This part joins a press-on tyre to the output flange of a gearbox in an automatic forklift's drive wheel. All positions are along the axle from the tyre's middle plane, positive toward the gearbox.

1. The tyre's steel band has a 160 mm bore and is 70 mm wide, from −35 to +35. It is held by its press fit alone.
2. The gearbox's flange is 96 mm across, with its face at +22. A 50 mm pilot projects 8 mm from it toward the tyre's middle.
3. The flange has five M10 threads on a 74 mm circle. The screws can only be reached from the side away from the gearbox.
4. The gearbox's case begins at +40.
5. The wheel carries up to 6 kN and transmits 240 N m at peak, in both directions.
6. Floors are dry and indoors. Yearly need: 300.

The tyre has to run true to the gearbox's pilot, so rim and pilot bore should come from one chucking. That makes this a turned part, from a sawn C45 billet. The rim is 160.2 mm across, 0.2 over the band's bore, for the press fit.

The shape is a cup: a 12 mm thick rim, and a 12 mm web whose face lies on the gearbox's flange. The cup opens away from the gearbox, so the screw heads sit inside it and can be reached. At peak torque the screws' circle sees 240 N m / 0.037 m = 6.5 kN, or 1.3 kN for each of five M10 screws, which their clamping carries by friction. The rim ends level with the web's face, so the band overhangs it by 13 mm on that side.

CAD program (OpenSCAD, mm):

```openscad
// Wheel hub.

$fn = 192;
eps = 0.01;

CLEAR_10 = 11;  // clearance holes
LEAD = 0.5;  // lead-in chamfers
WHEEL_W = 70;
RIM_D = 160;
WHEEL_FACE = 22;
WHEEL_WEB = 12;
WHEEL_PILOT = 50;

half = WHEEL_W / 2;
rim_d = RIM_D + 0.2;
dish = RIM_D - 24;

function ring_of(count, pcd, first = 0) =
    [for (k = [0 : count - 1]) pcd / 2 * [cos(first + 360 * k / count), sin(first + 360 * k / count)]];

WHEEL_BOLTS = ring_of(5, 74, 90);

// Holes down from height z
module bore(places, z, d, depth) {
    for (p = places)
        translate([p[0], p[1], z - depth - eps])
            cylinder(d = d, h = depth + 2 * eps);
}

// A revolve about z of the corners [diameter, z].
module turned(profile) {
    rotate_extrude()
        polygon([for (p = profile) [p[0] / 2, p[1]]]);
}

difference() {
    turned([
        [dish, -half],
        [rim_d - 2, -half],
        [rim_d, 1 - half],
        [rim_d, WHEEL_FACE - 1],
        [rim_d - 2, WHEEL_FACE],
        [WHEEL_PILOT + 1, WHEEL_FACE],
        [WHEEL_PILOT, WHEEL_FACE - LEAD],
        [WHEEL_PILOT, WHEEL_FACE - WHEEL_WEB],
        [dish, WHEEL_FACE - WHEEL_WEB]
    ]);
    bore(WHEEL_BOLTS, WHEEL_FACE, CLEAR_10, WHEEL_WEB);
}
```
